Forming the top and bumper of an indoor toy quadcopter, this part must weigh about 4 g and take knocks against walls; z is measured from the floor under the craft's middle, the front is -y and the left is -x. Below, it rests on four duct rings of 47 mm bore at x and y ±30.5, tops at z 19.5, the front left one with a notch 1.5 mm deep and about 26 mm wide toward the middle, where its motor's leads cross in a channel 1.8 mm wide, and on a band 164 mm across and 0.75 thick at z 23.5; 43 mm propellers turn in the ducts between z 20.8 and 26. A 31.8 mm dome base clamps it at z 36.5, with posts up to 4.1 mm thick at x ±13.5, the right one ribbed, and a seven-wire lead between them, while a light strip 5 mm wide is stuck round it at radius 79.2, z 19.8, its lamps reaching radius 80.3 and its lead, two 0.6 mm wires side by side, coming from the middle at the rear. We need 100,000 a year.

A solid plastic shell of 4 g would be only about 0.2 mm thick, so this part is bead foam. Expanded polypropylene of 45 g/L springs back after a knock, and a steam-chest mould suits the volume.

The disc is cored from below to a skin of 4 mm. The duct walls taper to 3 mm at their free edge, and webs join neighbouring ducts. The bores widen upward by 1.2° for the mould, and their mouths are rounded by 0.7 mm.

The rim is 165 mm across, so in level flight foam meets a wall 0.5 mm before the band does. Under it a shoulder at radius 80.8 centres the disc in the band. The band can move in only about 0.4 mm before it meets this shoulder, which keeps it off the lamps. The shoulder's underside also sets the strip's height.

A step in the front left duct fits the ring's notch, so the disc goes on only one way round. A slot under the rear web, about 1.2 mm wide at its mouth and narrowing upward, pinches the light lead.

The model, in CadQuery:

```python
"""Disc."""

import math
import cadquery as cq

DISC_D = 165
ROTOR_PITCH = 61  # side of the rotors' square
ROTOR_R = ROTOR_PITCH / math.sqrt(2)
ROTOR_ANGLES = (225, 315, 45, 135)  # front left, front right, rear right, rear left
DUCT_D = 47
FOAM_DRAFT = 1.2
DECK_Z = 15.5  # underside of band and rings
FOAM_Z = 19.5  # seam in the ducts
RIM_Z = 23.5  # seam between foam and band
SEAT_Z = 36.5  # top of the foam
SEAT_D = 34  # flat under the dome
EDGE_Z = 25.4  # where the crown would meet the rim
EDGE_ROUND = 2  # above the rim
MOUTH_ROUND = 0.7
FOAM_WALL = 4  # cored out from below, for fine beads of 1.5
DUCT_FOOT, DUCT_TAPER = 3, 5  # a duct's wall at its free edge, and the draft of its back
SKIRT_R = 79.2  # carries the light strip
SHOULDER_R = 80.8  # centres the disc in the band, keeps the band off the lamps, and sets the strip's height
KEY_W, KEY_FOOT_W, KEY_H = 26, 23, 1.5  # step in the seam of the front left duct, which keys the disc to the ring
SHAFT_D = 22  # way for the sensor lead
WIRE_SLOT_W, WIRE_SLOT_Z = 1.4, 22.8  # narrows upward, and pinches the light lead
CHANNEL_W = 1.8  # channel of the motor's leads
POST_X = 13.5
POST_D = 3.6
POST_RIB_W, POST_RIB_Y = 1, 2.8  # a rib on the right post lets the dome stand only one way round
LAMP_Z = 19.8
STRIP_W = 5


def lean(height, angle):
    """What a wall of that height gains by its draft."""
    return height * math.tan(math.radians(angle))


def polar(radius, angle):
    return radius * math.cos(math.radians(angle)), radius * math.sin(math.radians(angle))


def turned(*points):
    """The solid that an outline of (radius, height) sweeps about Z."""
    return cq.Workplane("XZ").polyline(points).close().revolve(360, (0, 0, 0), (0, 1, 0))


def pin(diameter, start, end, angle):
    """A drafted pin that has this diameter at the height start and narrows toward end."""
    return turned((0, start), (diameter / 2, start), (diameter / 2 - lean(abs(end - start), angle), end), (0, end))


def block(width, length, start, end, at, angle):
    """A drafted block that has this size at the height start and narrows toward end."""
    loss = 2 * lean(abs(end - start), angle)
    return (
        cq.Workplane("XY", origin=(*at, start))
        .rect(width, length)
        .workplane(offset=end - start)
        .rect(width - loss, length - loss)
        .loft(ruled=True)
    )


ROTORS = [polar(ROTOR_R, a) for a in ROTOR_ANGLES]


def disc_hollow():
    """The room under the skin, between the ducts and the skirt."""
    hollow = (
        cq.Workplane("XZ")
        .moveTo(0, SEAT_Z - FOAM_WALL)
        .lineTo(SEAT_D / 2, SEAT_Z - FOAM_WALL)
        .tangentArcPoint((DISC_D / 2, EDGE_Z - FOAM_WALL), relative=False)
        .lineTo(DISC_D / 2, DECK_Z)
        .lineTo(0, DECK_Z)
        .close()
        .revolve(360, (0, 0, 0), (0, 1, 0))
        .intersect(pin(2 * (SKIRT_R - FOAM_WALL), DECK_Z, SEAT_Z, FOAM_DRAFT))
    )
    duct = pin(DUCT_D + 2 * DUCT_FOOT, FOAM_Z, SEAT_Z, -DUCT_TAPER)
    for x, y in ROTORS:
        hollow = hollow.cut(duct.translate((x, y, 0)))
    # webs between the ducts
    web = block(FOAM_WALL, ROTOR_PITCH - DUCT_D, FOAM_Z, SEAT_Z, (ROTOR_PITCH / 2, 0), -FOAM_DRAFT)
    for angle in (0, 90, 180, 270):
        hollow = hollow.cut(web.rotate((0, 0, 0), (0, 0, 1), angle))
    return hollow


def disc_shaft():
    """The way up for the sensor lead, with a slot for each post."""
    foot_z = SEAT_Z - FOAM_WALL
    slot_w = POST_D + 0.7
    slot_foot_w = slot_w + 2 * lean(FOAM_WALL, FOAM_DRAFT)
    slots = (
        cq.Workplane("XY", origin=(0, 0, SEAT_Z))
        .slot2D(2 * POST_X + slot_w, slot_w)
        .workplane(offset=-FOAM_WALL)
        .slot2D(2 * POST_X + slot_foot_w, slot_foot_w)
        .loft(ruled=True)
    )
    rib_y = POST_RIB_Y + 0.5
    rib = block(POST_RIB_W + 1, rib_y, SEAT_Z, foot_z, (POST_X, rib_y / 2), -FOAM_DRAFT)
    return pin(SHAFT_D, SEAT_Z, foot_z, -FOAM_DRAFT).union(slots).union(rib)


def duct_bore():
    return pin(DUCT_D, FOAM_Z, SEAT_Z + 1, -FOAM_DRAFT)


def duct_key():
    """The foam that reaches down into the front left ring, on the side toward the middle."""
    top, foot = KEY_W / 2, KEY_FOOT_W / 2
    return (
        cq.Workplane("YZ")
        .polyline([(-top, FOAM_Z), (-foot, FOAM_Z - KEY_H), (foot, FOAM_Z - KEY_H), (top, FOAM_Z)])
        .close()
        .extrude(DUCT_D)
        .intersect(pin(DUCT_D + 2 * DUCT_FOOT, FOAM_Z, DECK_Z, FOAM_DRAFT))
        .cut(pin(DUCT_D, FOAM_Z, DECK_Z, 0))
        # way for the motor's leads
        .cut(cq.Workplane("XY", origin=(0, 0, DECK_Z)).rect(2 * DUCT_D, CHANNEL_W).extrude(FOAM_Z - DECK_Z))
        .rotate((0, 0, 0), (0, 0, 1), ROTOR_ANGLES[0] - 180)
        .translate((*ROTORS[0], 0))
    )


def make_disc():
    skirt_z, shoulder_z = LAMP_Z - STRIP_W / 2 - 0.2, LAMP_Z + STRIP_W / 2
    outline = (
        cq.Workplane("XY")
        .moveTo(0, SEAT_Z)
        .lineTo(SEAT_D / 2, SEAT_Z)
        .tangentArcPoint((DISC_D / 2, EDGE_Z), relative=False)
        .lineTo(DISC_D / 2, RIM_Z)
        .lineTo(SHOULDER_R, RIM_Z)
        .lineTo(SHOULDER_R, shoulder_z + 0.5)
        .lineTo(SHOULDER_R - 0.5, shoulder_z)
        .lineTo(SKIRT_R + lean(STRIP_W / 2, FOAM_DRAFT), shoulder_z)
        .lineTo(SKIRT_R - lean(LAMP_Z - skirt_z, FOAM_DRAFT), skirt_z)
        .lineTo(0, skirt_z)
        .close()
    )
    section = (
        cq.Sketch()
        .face(outline.val())
        .vertices(cq.selectors.NearestToPointSelector((DISC_D / 2, EDGE_Z, 0)))
        .fillet(EDGE_ROUND)
        .reset()
    )
    disc = cq.Workplane("XZ").placeSketch(section).revolve(360, (0, 0, 0), (0, 1, 0))
    for x, y in ROTORS:
        disc = disc.cut(duct_bore().translate((x, y, 0)))
    # the ducts' mouths, the only edges up there that lie off the middle
    disc = (
        disc.edges()
        .filter(lambda e: e.BoundingBox().zmin > EDGE_Z and abs(e.Center().y) > ROTOR_PITCH / 4)
        .fillet(MOUTH_ROUND)
    )
    wire_slot = (
        cq.Workplane("XY", origin=(0, DISC_D / 4, DECK_Z))
        .rect(WIRE_SLOT_W, DISC_D / 2)
        .extrude(WIRE_SLOT_Z - DECK_Z, taper=FOAM_DRAFT)
    )
    return disc.cut(disc_hollow()).cut(disc_shaft()).union(duct_key()).cut(wire_slot)


result = make_disc()
```
